- Upright in the side truss of a robot's body, behind a bracket that carries one or two wheels.
- Datum: the post's foot, on the sill. The top rail's underside is 494 mm above. All outer faces are flush.
- The bracket's 10 mm back plate is welded to the outer face from 145 mm above the foot up to the rail.
- Posts are centred 82.5 mm to one side of the bracket's pivot axis and 50.5 mm to the other. A round nut of 26 mm radius sits on that axis, between them.
- Motor leads run behind the post; their nearest side is 35 mm in from the outer face.
- Worst load, with two wheels at 5.2 kN, of which the post nearer the axis takes 62%: 1.95 kN m, tilting the bracket outward, and 6.5 kN along the post.
- Outdoors; painted after welding. 360 a year.

The post bends where the plate stops. With its ends held by sill and rail, 1,950 N m over 494 mm makes 3.95 kN at the foot, and 145 mm higher that is 572 N m.

The leads limit the depth to 35 mm, so I take 30 and keep 5 mm clear of them. Width must then provide the strength. The nut allows 49 mm on the tighter side; 40 leaves 4.5 mm between nut and post. S235 tube of 40 x 30 x 3, with its corners rounded to 4 mm, has a modulus of about 3,210 mm3, which gives 178 MPa in bending and 18 from the direct load. That is 196 of the 235 available.

Both ends are sawn square, so the post stands in the weld jig without fitting. It has no holes.

CAD program (build123d, mm):

```python
"""Post."""

from math import cos, radians, sin, tan
from build123d import *

HALF_W, SILL_Z, TOP_Z, NOSE_Y, MID_Y = 230, 280, 834, -625, 45
RAIL_W, RAIL_H, TUBE_WALL, TUBE_R = 60, 30, 3, 4
BEAM_W, BEAM_H, HEAD_Y, SLOPE, CAP_T = 40, 60, -430, 50, 2
POST_W, POST_YS, BRACE, BRACE_WALL, BRACE_LEAN = 40, (325, 458), 25, 2, 29
CABIN_X, RAIL_X = HALF_W - RAIL_W, HALF_W - RAIL_W / 2
FLOOR_Z, RAIL_Z, HEAD_Z = SILL_Z + RAIL_H, TOP_Z - RAIL_H, TOP_Z - BEAM_H
KNEE_Z = HEAD_Z - (HEAD_Y - NOSE_Y) * tan(radians(SLOPE))
MITRE = (90 - SLOPE) / 2
UPRIGHT_L = KNEE_Z - FLOOR_Z - RAIL_H / 2 * tan(radians(MITRE))
SILL_L, RAIL_L, POST_L = 2 * (MID_Y - NOSE_Y), 2 * (MID_Y - HEAD_Y - BEAM_W), RAIL_Z - FLOOR_Z
RIVET_D = 7
DECK_END_XS, DECK_SIDE_X, DECK_SIDE_YS = (-180, 0, 180), 213, (-330, -110, 110, 330)
LOWER_X, LOWER_ZS, FOOT_XS, FOOT_Z, SLOPE_SCREWS = 184, (371, 500), (-140, 0, 140), 325, (50, 250)
TOWER_TOP = 306
TOWER_POST = 40
TOWER_WALL = 4
TOWER_FOOT = 65
LOW = (Align.CENTER, Align.CENTER, Align.MIN)
CUT = Mode.SUBTRACT


def drill(spots, d, z0, z1, plane=Plane.XY):
    with Locations(*(plane.location * Pos(x, y, min(z0, z1)) for x, y in spots)):
        Cylinder(d / 2, abs(z1 - z0), align=LOW, mode=CUT)


UNDER_SLOPE = KNEE_Z + (-POST_YS[1] - NOSE_Y) * tan(radians(SLOPE)) - RAIL_H / cos(radians(SLOPE))
RAIL = (RAIL_W, RAIL_H, TUBE_WALL)
TUBES = {
    "Sill": (*RAIL, SILL_L, 0, 0, []),
    "Top rail": (*RAIL, RAIL_L, 0, 0, [(DECK_SIDE_X - RAIL_X, RAIL_L / 2 + y) for y in DECK_SIDE_YS]),
    "Left upright": (*RAIL, UPRIGHT_L, 0, -MITRE, [(LOWER_X - RAIL_X, z - FLOOR_Z) for z in LOWER_ZS]),
    "Right upright": (*RAIL, UPRIGHT_L, 0, -MITRE, [(RAIL_X - LOWER_X, z - FLOOR_Z) for z in LOWER_ZS]),
    "Slope tube": (*RAIL, (HEAD_Z - FLOOR_Z - UPRIGHT_L) / sin(radians(SLOPE)), MITRE, 90 - SLOPE, [(0, up - RAIL_H / 2 * tan(radians(MITRE))) for up in SLOPE_SCREWS]),
    "Head beam": (BEAM_W, BEAM_H, TUBE_WALL, 2 * (HALF_W - CAP_T), 0, 0, [(0, HALF_W - CAP_T + x) for x in DECK_END_XS]),
    "Foot beam": (*RAIL, 2 * CABIN_X, 0, 0, [(FOOT_Z - FLOOR_Z, CABIN_X + x) for x in FOOT_XS]),
    "Floor bearer": (RAIL_H, RAIL_H, TUBE_WALL, 2 * CABIN_X, 0, 0, []),
    "Post": (RAIL_H, POST_W, TUBE_WALL, POST_L, 0, 0, []),
    "Nose post": (RAIL_H, POST_W, TUBE_WALL, UNDER_SLOPE - FLOOR_Z, 0, SLOPE, []),
    "Diagonal": (BRACE, BRACE, BRACE_WALL, POST_L / cos(radians(BRACE_LEAN)), BRACE_LEAN, BRACE_LEAN, []),
    "Bracket post": (TOWER_POST, TOWER_POST, TOWER_WALL, TOWER_TOP - TOWER_FOOT, 0, 0, []),
}


def tube_radius(wall):
    return max(TUBE_R, wall + 1)


def box_tube(w, h, wall, length, start, end, holes):
    with BuildPart() as part:
        with BuildSketch(Plane.XY.offset(-h)):
            RectangleRounded(w, h, tube_radius(wall))
            RectangleRounded(w - 2 * wall, h - 2 * wall, tube_radius(wall) - wall, mode=CUT)
        extrude(amount=length + 2 * h)
        split(bisect_by=Plane((0, 0, 0), z_dir=(0, -tan(radians(start)), 1)))
        split(bisect_by=Plane((0, 0, length), z_dir=(0, tan(radians(end)), -1)))
        if holes:
            drill(holes, RIVET_D, 0, h, Plane.XZ)
    return part.part


result = box_tube(*TUBES['Post'])
```
